We're building a very small gear pump for hydraulic oil, and I need its driven gear. The driving gear has 21 teeth of module 0.4, 20° pressure angle, and turns at 3,300 rpm. The shaft centres are 8.4 mm apart.

This gear runs on a fixed, hardened and ground pin, 3 mm m6. Its chamber has a radius of 4.64 mm and a depth of 2.03 ± 0.012 mm, with flat metal on both sides. The gaps round the gear are the only seal between suction and 2.4 MPa, so end play has to stay between 0.01 and 0.05 mm, yet the gear must never bind. The oil is the only lubricant and can reach 40 °C or more. The pump should move about 42 mm³ a turn. One per pump, 300 a year.

End play decides this part. I make the gear 2 mm wide, held to ± 0.005 mm, so the play in the chamber runs from 0.013 to 0.047 mm. That is closer than turning normally holds, so both faces are ground, to Ra 0.4.

The centre distance and the driving gear call for 21 teeth of module 0.4. The outside diameter is 9.2 mm, which leaves 0.04 mm to the chamber's wall. The displacement is 2π x 0.4² x 21 x 2 = 42 mm³ a turn. The teeth are cut about 0.04 mm thin, so the pair has backlash and can't jam.

Pressure pushes the gear sideways with about 2.4 x 9.2 x 2 = 44 N, or 7 MPa on the pin. It rubs there at 0.5 m/s, so I use 16MnCr5, turned, hobbed and case-hardened. The bore is ground to 3.05 mm after hardening, which leaves room for an oil film.

The part in CadQuery (millimetres):

```python
"""Idle gear."""

from math import acos, cos, degrees, pi, radians, sin, tan
import cadquery as cq


def polar(point, length, angle):
    return point[0] + length * cos(radians(angle)), point[1] + length * sin(radians(angle))


MODULE = 0.4
GEAR_TEETH = 21
GEAR_W = 2
IDLE_BORE = 3.05

bore = IDLE_BORE

base, root = MODULE * GEAR_TEETH / 2 * cos(radians(20)), MODULE * (GEAR_TEETH - 2.5) / 2


def flank(radius, hand, turn):
    angle = acos(min(1, base / radius))
    half = (pi / 2 - 0.1) / GEAR_TEETH + tan(radians(20)) - radians(20) - tan(angle) + angle
    return polar((0, 0), radius, turn + hand * degrees(half))


radii = (base, MODULE * GEAR_TEETH / 2, MODULE * (GEAR_TEETH + 2) / 2)
step = 360 / GEAR_TEETH

profile = cq.Workplane("XY").moveTo(*flank(root, -1, 0))
for i in range(GEAR_TEETH):
    turn = i * step
    profile = (
        profile.lineTo(*flank(radii[0], -1, turn))
        .threePointArc(flank(radii[1], -1, turn), flank(radii[2], -1, turn))
        .lineTo(*flank(radii[2], 1, turn))
        .threePointArc(flank(radii[1], 1, turn), flank(radii[0], 1, turn))
        .lineTo(*flank(root, 1, turn))
        .threePointArc(polar((0, 0), root, turn + step / 2), flank(root, -1, turn + step))
    )

result = profile.close().moveTo(0, 0).circle(bore / 2).extrude(GEAR_W)
```
